When a drone's right rear arm is folded for the road, something on the frame has to hold its 45 mm tube. The same piece, turned over, serves the front arm.

- Datum: the tube's axis at the holding point, 236 mm from the fold pin. The beam's upright face is 67.4 mm inboard. Toward its motor the tube runs away from that face by 3°.
- Two M6 bolts enter that face, 50.9 and 85.1 mm above the axis, and 21.2 and 32.3 mm nearer the hinge. Each has a steel limiter, 8 mm across and 4 mm long.
- A bonded rubber pad lines the seat: 52 mm outside, 45 mm inside, 24 mm long, open over 122° on the side away from the beam.
- The tube is pressed in and pulled out by hand, sideways.
- The arm weighs about 6 kg, most of it some 500 mm beyond this point, and shakes on farm tracks.
- Rain, spray chemicals. 2,000 pieces a year.

The seat hangs well below its bolts, so the piece is a fork on a strut. Injection-moulded PA6-GF30 gives ring, strut and foot in one shot, with one slide.

The ring is 24 mm wide like the pad, with a 3.5 mm wall. Its axis is parallel to the beam's upright face, so the tube's 3° squeezes the rubber by 12 × tan 3° = 0.6 mm at its ends. Its mouth is 2 × 26 × sin 61° = 45.5 mm, just wider than the tube. The pad's mouth is only 39.4 mm, so rubber and ring must both give as the tube snaps in; that force is to be tested.

The strut is a 3 mm web with ribs on both faces, which run between foot and ring. That keeps thick lumps out of the moulding. The foot is slightly thicker than the 4 mm limiters, which carry the bolts' clamping force so that creep in the nylon cannot loosen them. It reaches sideways to the offset bolts, and its draft thins it on the way. With 4.04 mm at the strut it would have only 3.85 mm at the far bolt, where the limiter would stand 0.15 mm proud and leave the foot loose under the bolt's head. So it is 4.25 mm thick at the strut, which leaves 4.05 mm at the far bolt, and the head presses on the nylon before the limiter stops it. At the near bolt 4.16 mm is left, so that head has to sink 0.16 mm into the nylon; whether it reaches its limiter at the tightening torque is to be tested. The strut's pockets start 4.5 mm from the beam and widen to 4.32 mm beside the foot, clear of its front face. From 4.1 mm they would cut 0.33 mm in behind that face and catch in the mould. Retention on rough tracks is to be tested.

CAD program (CadQuery, mm):

```python
"""Right arm clip. The origin is on the beam's face, 67.4 mm inboard of the tube's axis.
On the rear arm X points away from the beam, Y down and Z away from the hinge."""

import math
import cadquery as cq

FRAME_PITCH = 10
BOLT_ROWS = (-18, 18)
CLIP_BOLT_Y = 118
PIVOT_OUT, PIVOT_Y = 41, 338
HINGE_LEAN = 8
HINGE_TWIST = FRAME_PITCH + HINGE_LEAN
ARM_SWEEP, ARM_FOLD = 38, 125
ARM_OFFSET = 14
CLIP_STATION, CLIP_WIDTH, CLIP_R, CLIP_WALL, CLIP_FOOT = 236, 24, 26, 3.5, 4
LIMITER_RING = (6.4, 8, CLIP_FOOT)
PRESS = 0.02
SIDES = (1, -1)


def sin(angle):
    return math.sin(math.radians(angle))


def cos(angle):
    return math.cos(math.radians(angle))


def tan(angle):
    return math.tan(math.radians(angle))


def polar(r, angle, centre=(0, 0)):
    return (centre[0] + r * cos(angle), centre[1] + r * sin(angle))


def outline(corners, z):
    """A wire through the corners at height z, rounded by a corner's own third number."""
    points, ends, edges = [cq.Vector(c[0], c[1], z) for c in corners], [], []
    for corner, before, p, after in zip(corners, points[-1:] + points, points, points[1:] + points[:1]):
        radius = corner[2] if len(corner) > 2 else 0
        a, b = (before - p).normalized(), (after - p).normalized()
        reach = radius / math.tan(a.getAngle(b) / 2)
        ends.append((p + a * reach, p + b * reach, a * -1, radius))
    for (start, end, tangent, radius), following in zip(ends, ends[1:] + ends[:1]):
        if radius:
            edges.append(cq.Edge.makeTangentArc(start, tangent, end))
        edges.append(cq.Edge.makeLine(end, following[0]))
    return cq.Wire.assembleEdges(edges)


def turned(profile):
    """A revolve of (radius, z) corners about Z."""
    return cq.Workplane("XZ").polyline(profile).close().revolve(360, (0, 0, 0), (0, 1, 0))


def inset_corners(corners, by):
    """The same outline, with every side moved inward."""
    points = [cq.Vector(c[0], c[1], 0) for c in corners]
    sides = [(b - a).normalized() for a, b in zip(points, points[1:] + points[:1])]
    up = cq.Vector(0, 0, math.copysign(1, sum(a.cross(b).z for a, b in zip(points, points[1:] + points[:1]))))
    moved = []
    for corner, p, a, b in zip(corners, points, sides[-1:] + sides, sides):
        p = p + up.cross(a + b) * (by / (1 + a.dot(b)))
        moved.append((p.x, p.y, *[max(r - by * math.copysign(1, a.cross(b).dot(up)), 0.3) for r in corner[2:]]))
    return moved


def drafted(corners, z0, z1, angle):
    """A prism on the corners at z0 whose sides lean in by the angle on the way to z1."""
    head = inset_corners(corners, abs(z1 - z0) * tan(angle))
    return cq.Workplane(obj=cq.Solid.makeLoft([outline(corners, z0), outline(head, z1)], True))


def oblong(x, y):
    return [(x[0], y[0]), (x[1], y[0]), (x[1], y[1]), (x[0], y[1])]


FOLD_SPLAY = 90 + ARM_SWEEP - ARM_FOLD
CLIP_X = PIVOT_OUT + ARM_OFFSET / cos(FOLD_SPLAY) + CLIP_STATION * tan(FOLD_SPLAY)
CLIP_MOUTH = 61
BOLT_REACH = PIVOT_Y - CLIP_BOLT_Y
# (y, z) on the beam's face
CLIP_BOLTS = [
    (
        BOLT_REACH * sin(HINGE_TWIST) + row * cos(HINGE_TWIST),
        BOLT_REACH * cos(HINGE_TWIST) - row * sin(HINGE_TWIST) - CLIP_STATION,
    )
    for row in BOLT_ROWS
]
CLIP_FOOT_SPAN, CLIP_FOOT_END, CLIP_TOP = (44.5, 93), -40, 97


def make_left_arm_clip():
    """A fork on a ribbed strut that takes the folded arm. X points away from the side beam."""
    half, lean, outer = CLIP_WIDTH / 2, CLIP_WIDTH / 2 * tan(1), CLIP_R + CLIP_WALL
    strut = [(-1, 44), (11, 34), (41.5, -13.5), (CLIP_X, 0), (CLIP_X + 4, 28), (56, 36), (5, CLIP_TOP), (-1, CLIP_TOP)]
    cells = [[(4.5, 94), (4.5, 61.5), (20.5, 74.5)], [(4.5, 58.5), (4.5, 45.5), (36, 56.5), (22.5, 72.3)], [(4.5, 43), (13, 36), (49.5, 40.3), (38, 53.8)],
             [(15.5, 33), (25, 18), (41.5, 15), (48.5, 23.5), (61, 29.8), (52, 36.8)], [(26.7, 15), (37.8, -2.5), (40, 12.5)]]
    mouth = [(CLIP_X, 0), polar(45, -CLIP_MOUTH, (CLIP_X, 0)), (CLIP_X + 60, 0), polar(45, CLIP_MOUTH, (CLIP_X, 0))]
    ring = turned([(0, -half), (outer - lean, -half), (outer, 0), (outer - lean, half), (0, half)])
    bore = turned([(0, -half), (CLIP_R + lean, -half), (CLIP_R, 0), (CLIP_R + lean, half), (0, half)])

    clip = ring.translate((CLIP_X, 0, 0))
    for side in SIDES:
        clip = clip.union(drafted(strut, 0, side * half, 1))
    clip = clip.cut(bore.translate((CLIP_X, 0, 0)))
    for side in SIDES:
        clip = clip.cut(drafted(mouth, 0, side * half, -1))
        for cell in cells:
            clip = clip.cut(drafted([(*c, 0.8) for c in cell], side * 1.5, side * half, -1))
    clip = clip.union(drafted(oblong((-1, CLIP_FOOT + 0.25), CLIP_FOOT_SPAN), -half, CLIP_FOOT_END, 0.55))  # still thicker than the limiter at the far bolt
    clip = clip.cut(cq.Workplane("YZ").rect(300, 200).extrude(-5))
    bolts = cq.Workplane("YZ").pushPoints(CLIP_BOLTS).circle((LIMITER_RING[1] - 2 * PRESS) / 2).extrude(CLIP_FOOT + 1)
    return clip.cut(bolts)


result = make_left_arm_clip().mirror("XZ")
```
